Two conveyor parts butt face to face and can only be tightened from below. We want one small connector for these joints; 8,000 a year, half of them used elsewhere as plain dowels without the side screw.

Take the joint face as zero. On one side is an M5 thread, at least 7 mm deep. On the other is a plain reamed hole, 6.1 mm wide and at least 13 mm deep. An M5 cone-point screw comes into that hole from the side, its axis 8.5 mm from zero. Its point is a 90° cone with a 1.25 mm flat.

The connector stays in the threaded part for good. It must line the parts up within about 0.1 mm, and the side screw must pull the faces together, not merely hold them. The locked joints carry no weight, since legs or keys do; a plain dowel carries under 100 N. It is fitted with a hexagon key, in a dry hall.

The side screw has to pull, so the groove it enters must sit slightly off its axis. I put the middle of the groove at 8.08 mm, against 8.5 mm for the screw. The cone then bears only on the outer flank and drives the stud deeper into its hole. Its tip stops 0.3 mm short of the groove's floor, so it never bottoms first.

The body is 6 mm in diameter and works as a dowel in the 6.1 mm hole. It is 12.5 mm long, with a bevelled end that finds the hole. The groove has 45° flanks to match the cone and a floor of 3.6 mm diameter.

Below the shoulder is 7 mm of M5, with a relief next to it so that the shoulder seats flat on the joint face. A 2.5 mm hexagon in the free end takes the key.

It is turned from C45 bar, because the cone presses on a narrow flank, then broached and zinc plated.

The part in build123d (millimetres):

```python
"""Locking stud. Along Z, with its shoulder at 0 and its M5 thread below. It is a dowel, and a cone-point screw in its groove draws it in."""

from build123d import *

STUD_D = 6
STUD_L = 12.5
STUD_THREAD_L = 7
STUD_KEY = 2.5
STUD_RELIEF_D, STUD_RELIEF_W, STUD_EDGE = 3.8, 1.3, 0.5
GROOVE_D, GROOVE_W = 3.6, 1.5                        # floor of its vee groove
LOCK_AT = 8.5
LOCK_TIP = 1.25
LOCK_RESERVE = 0.3
GROOVE_AT = LOCK_AT + LOCK_TIP / 2 - LOCK_RESERVE - GROOVE_W / 2    # the cone bears on the outer flank, and so draws the stud in


def outline(points, radius=0):
    """A flat face through the points, with rounded corners."""
    turning = sum(a[0] * b[1] - a[1] * b[0] for a, b in zip(points, [*points[1:], points[0]]))
    face = Face(Wire.make_polygon(points if turning > 0 else points[::-1]))
    return face.fillet_2d(radius, face.vertices()) if radius else face


body, floor, flank = STUD_D / 2, GROOVE_D / 2, (STUD_D - GROOVE_D) / 2
low, high = GROOVE_AT - GROOVE_W / 2, GROOVE_AT + GROOVE_W / 2
profile = [(0, -STUD_THREAD_L), (2.5 - STUD_EDGE, -STUD_THREAD_L), (2.5, STUD_EDGE - STUD_THREAD_L), (2.5, -STUD_RELIEF_W), (STUD_RELIEF_D / 2, -STUD_RELIEF_W),
           (STUD_RELIEF_D / 2, 0), (body, 0), (body, low - flank), (floor, low), (floor, high), (body, high + flank), (body, STUD_L - STUD_EDGE),
           (body - STUD_EDGE, STUD_L), (0, STUD_L)]
with BuildPart() as piece:
    revolve(Plane.XZ * outline(profile), Axis.Z)
    with BuildSketch(Plane.XY.offset(STUD_L)):
        RegularPolygon(STUD_KEY / 2, 6, major_radius=False)
    extrude(amount=-2, mode=Mode.SUBTRACT)
    with Locations((0, 0, STUD_L)):
        Hole(STUD_KEY / 2 - 0.025, STUD_KEY)    # chip room of the broach

result = piece.part
```
